This shaft carries a robot's flipper and takes its drive from a slip clutch, 120 a year. Measured from the outboard face of the outer bearing, two 15 × 28 × 7 mm ball bearings lie at 0 to 7 and 23 to 30 mm inboard. Outboard, the clutch fills the first 28 mm: an M20 × 1 nut, a disc spring, and a gear with a 20 mm bore between plates that must turn with the shaft, whose bores have two flats 17.3 mm apart. The flipper's nylon hub seats at 39.5 mm outboard, in a recess 40.3 mm across and 4 mm deep with four dogs 7.7 mm wide, and takes four 3.5 mm screws on a 31 mm circle. A 3.5 mm lamp cable runs through the middle. A pull of 100 N at the flipper's tip gives 50 N m, in twist or bending. Service staff must draw the shaft out by hand.

The worst place is the outer bearing, where the shaft is only 15 mm thick and bored 7 mm for the cable. There 50 N m gives 50,000 / 316 = 158 MPa. I choose 7075-T6, which bears about three times that and keeps the shaft light.

It is turned from bar, with bearing seats, clutch journal and thread in one chucking so that they run true. The seats are 0.012 mm under size and slide into the bearings by hand. A circlip behind the inner bearing is all that holds the shaft.

The journal is 19.96 mm across, with flats milled 17 mm apart to key the plates, and a 24 mm shoulder backs the clutch. The 40 mm flange has four 8 mm notches for the hub's dogs. These carry the torque, so the four screws are left with holding the hub on and with the bending of an outward pull.

The model, in build123d:

```python
"""Shoulder shaft, along z, which points outboard. The outer bearing's outboard face lies at z = -42."""

import math
from build123d import *

def sin(degrees):
    return math.sin(math.radians(degrees))


def cos(degrees):
    return math.cos(math.radians(degrees))


def pair(x, *rest):
    """A point and its mirror image across the centre plane."""
    return [(x, *rest), (-x, *rest)]


CLEAR = {3: 3.4, 3.5: 3.8, 4: 4.5, 5: 5.5, 6: 6.6}
BRACKET_OUT = -42
GEAR_W = 8
GEAR_OUT = -17
HOUSING_END = -72
CLUTCH_BORE = 20
CLUTCH_FLAT = 8.5
CLUTCH_PLATE_T = 2
LINING_T = 1
STOP_PLATE_T = 6
SHOULDER_BEARING = (15, 28, 7, 19.2)
HUB_FLANGE = 40
HUB_SEAT = -2.5
HUB_BOLTS = 31
WIRE_BORE = 7
DOG_W = 8
DOG_ROOT = 12.5
SHAFT_PLAY = 0.012
SHAFT_FLANGE = 4


def ring_of(diameter, count, start=0):
    """Points on a bolt circle."""
    return [(diameter / 2 * cos(start + 360 * k / count), diameter / 2 * sin(start + 360 * k / count)) for k in range(count)]


def chamfered(profile):
    """Corners (radius, z) of a turned section; a third number chamfers that corner."""
    out = []
    for k, (r, z, *size) in enumerate(profile):
        ways = [(Vector(*q[:2]) - Vector(r, z)).normalized() for q in (profile[k - 1], profile[(k + 1) % len(profile)])]
        out += [(round(r + w.X * size[0], 3), round(z + w.Y * size[0], 3)) for w in ways] if size else [(r, z)]
    return out


def turned(profile):
    """Revolves a section about z."""
    with BuildSketch(Plane.XZ, mode=Mode.PRIVATE) as section:
        Polygon(*chamfered(profile), align=None)
    revolve(section.sketch, Axis.Z)


SHAFT_R = (SHOULDER_BEARING[0] - SHAFT_PLAY) / 2
GEAR_IN = GEAR_OUT - GEAR_W
CLUTCH_PLATES = (GEAR_OUT + LINING_T, GEAR_IN - LINING_T - STOP_PLATE_T)
CLUTCH_R, CLUTCH_OUT, CLUTCH_THREAD = (CLUTCH_BORE - 0.04) / 2, CLUTCH_PLATES[0] + CLUTCH_PLATE_T, (BRACKET_OUT + 1, CLUTCH_PLATES[1])
CIRCLIP_GROOVE = (14.3, 1.1, HOUSING_END - 0.05)  # DIN 471 15 x 1: diameter, width, outer flank
SHOULDER_SHAFT = [(WIRE_BORE / 2, HOUSING_END - 4), (SHAFT_R, HOUSING_END - 4, 0.5), (SHAFT_R, BRACKET_OUT), (CLUTCH_FLAT, BRACKET_OUT),
                  (CLUTCH_FLAT, CLUTCH_THREAD[0]), (CLUTCH_R, CLUTCH_THREAD[0], 0.6), (CLUTCH_R, CLUTCH_OUT), (12, CLUTCH_OUT, 0.3), (12, HUB_SEAT - SHAFT_FLANGE),
                  (HUB_FLANGE / 2, HUB_SEAT - SHAFT_FLANGE, 0.4), (HUB_FLANGE / 2, HUB_SEAT, 0.5), (WIRE_BORE / 2, HUB_SEAT)]


def clutch_flats(start, end):
    """Two flats on a clutch's journal, which key its plates."""
    with Locations(*pair(CLUTCH_FLAT + 2, 0, (start + end) / 2)):
        Box(4, CLUTCH_BORE, abs(end - start), mode=Mode.SUBTRACT)


def dog_notches(play=0):
    """The notches in the shaft's flange; less their play, the dogs of the flipper's hub."""
    with BuildSketch(mode=Mode.PRIVATE) as notches:
        with PolarLocations(DOG_ROOT + DOG_W, 4):
            RectangleRounded(2 * (DOG_W - play), DOG_W - 2 * play, 3 - play)
    return notches.sketch


groove_d, groove_w, flank = CIRCLIP_GROOVE
with BuildPart() as shaft:
    turned(SHOULDER_SHAFT)
    with BuildSketch(Plane.XY.offset(flank)):
        Circle(SHAFT_R + 1)
        Circle(groove_d / 2, mode=Mode.SUBTRACT)
    extrude(amount=-groove_w, mode=Mode.SUBTRACT)
    clutch_flats(CLUTCH_THREAD[0], CLUTCH_OUT)
    with BuildSketch(Plane.XY.offset(HUB_SEAT)):
        add(dog_notches())
    extrude(amount=-SHAFT_FLANGE, mode=Mode.SUBTRACT)
    with Locations(*[(x, y, HUB_SEAT) for x, y in ring_of(HUB_BOLTS, 4, 45)]):
        Hole(CLEAR[3.5] / 2, 5)

result = shaft.part
```
